This block carries the end buffer for a cutting head that slides along an aluminium beam. It bolts to the beam's flat front face, midway between two guide rails.

Measured from that face, the buffer's axis is 14 mm up and runs along the beam. The buffer is 22 mm across and has an M6 stud 8 mm long, and its back must rest on the block. In a crash, 26 kg (motor inertia included) at 1.2 m/s is stopped over 11 mm, peaking near 3.4 kN. Guide blocks run past on both sides with 36 mm between them, and the head's plate passes 29 mm above the face. The beam's front wall takes threads 11 deep. Two a machine, 240 a year.

The push of 3.4 kN acts 14 above the face and tries to tip the block over its far edge. A block 45 long with M6 screws 20 and 35 from the buffer's end holds that: the nearer screw has 25 of lever and sees about 1.6 kN, well below its preload.

Room sets the other two sizes. At 28 wide it leaves 4 to the guide blocks on each side, and at 26 high it leaves 3 under the plate. The screw heads are sunk for the same reason.

The buffer's M6 thread is 9 deep in the end face, and its core hole stops before the first screw. 6061 is strong enough and mills quickly from bar in two set-ups; the end thread is cut in a jig. Powder coat matches the beam.

The model, in CadQuery:

```python
"""Buffer block. Lies on the beam's face, between the rails; its buffer looks toward -x."""

import cadquery as cq

PITCH = {3: 0.5, 4: 0.7, 5: 0.8, 6: 1, 8: 1.25, 12: 1.75, 16: 2}
CLEAR = {3: 3.4, 4: 4.5, 5: 5.5, 6: 6.6, 8: 9}
SINK = {3: (6, 3.2), 4: (8, 4.4), 5: (9.5, 6), 6: (11, 6.5), 8: (15, 8.5)}  # counterbore: across, deep
Y_BUFFER_X = 98
BUFFER_BLOCK = (26, 45, 28)
BUFFER_BLOCK_SCREWS = (20, 35)
Y_BUFFER = (22, 25, 6)
BEAM_W = 80
BEAM_X = 45
SEAT_H = 1


def sunk(body, m):
    """Clearance holes, counterbored for cap screws."""
    return body.cboreHole(CLEAR[m], *SINK[m])


def tapped(body, m, depth):
    """Blind threads; the core hole runs three pitches further."""
    return body.cboreHole(m - PITCH[m], m, depth, depth + 3 * PITCH[m])


Y_BUFFER_H = Y_BUFFER_X - (BEAM_X + BEAM_W / 2 - SEAT_H)

high, length, width = BUFFER_BLOCK
part = cq.Workplane("XY").box(length, width, high, centered=(False, True, False))
part = sunk(
    part.faces(">Z").workplane(origin=(0, 0, high)).pushPoints([(x, 0) for x in BUFFER_BLOCK_SCREWS]), 6
)
part = tapped(part.faces("<X").workplane(origin=(0, 0, Y_BUFFER_H)), Y_BUFFER[2], 9)

result = part
```
